A tic-tac-toe set for children from four years up needs its "O" marks. Each one lies loose in a square recess of a pale wooden board and is picked out again by hand.

What it has to do:
1. Fit any recess: 34.5 mm square, 3 mm deep, flat floor, corner radii up to 1.5 mm. It goes in without force after finishing, in dry or damp air, and slides no more than 2.5 mm in any direction.
2. Stay out of the small-parts cylinder, bore 31.7 mm, in every position.
3. Give a small fingertip something to hold. Before painting, its top may be up to 4 mm above the recess floor: the whole set is 7 mm high, and 3 mm of that is the base under the recess.
4. Carry 100 N from a hand, pressed flat on the floor.
5. Stand out from the opponent's black crosses.

The shops take no plastic toys. We need 100,000 a year, at low cost.

The gauge and the recess leave a narrow band for the diameter: over 31.7 mm and under 34.5 mm. I choose 33 mm. With about 70 µm of primer and white paint all over, it grows to 33.14 mm and keeps 1.36 mm of play, or 1.9 mm corner to corner.

The ring is 4 mm thick, so it stands 1 mm above the recess. That is little to grip, so the 17 mm hole takes a fingertip. The band left is 8 mm wide, twice the thickness. A hand's 100 N on its 628 mm² face is only 0.16 N/mm².

Birch plywood avoids the short grain that a solid wooden ring has on two sides. With no corners to cut, the ring suits a router, which leaves no char to show through white. The vacuum table has little area to hold, so the last pass takes only a thin skin. Tumbling breaks the edges so that paint stays on, and primer seals the end grain.

CAD program (CadQuery, mm):

```python
"""Nought."""

import cadquery as cq

PIECE_SIZE = 33  # the nought's diameter, and the square round the cross
PIECE_THICKNESS = 4  # stands proud of the grid for the fingers
NOUGHT_HOLE = 17

nought = (
    cq.Workplane("XY")
    .circle(PIECE_SIZE / 2)
    .circle(NOUGHT_HOLE / 2)
    .extrude(PIECE_THICKNESS)
)

result = nought
```
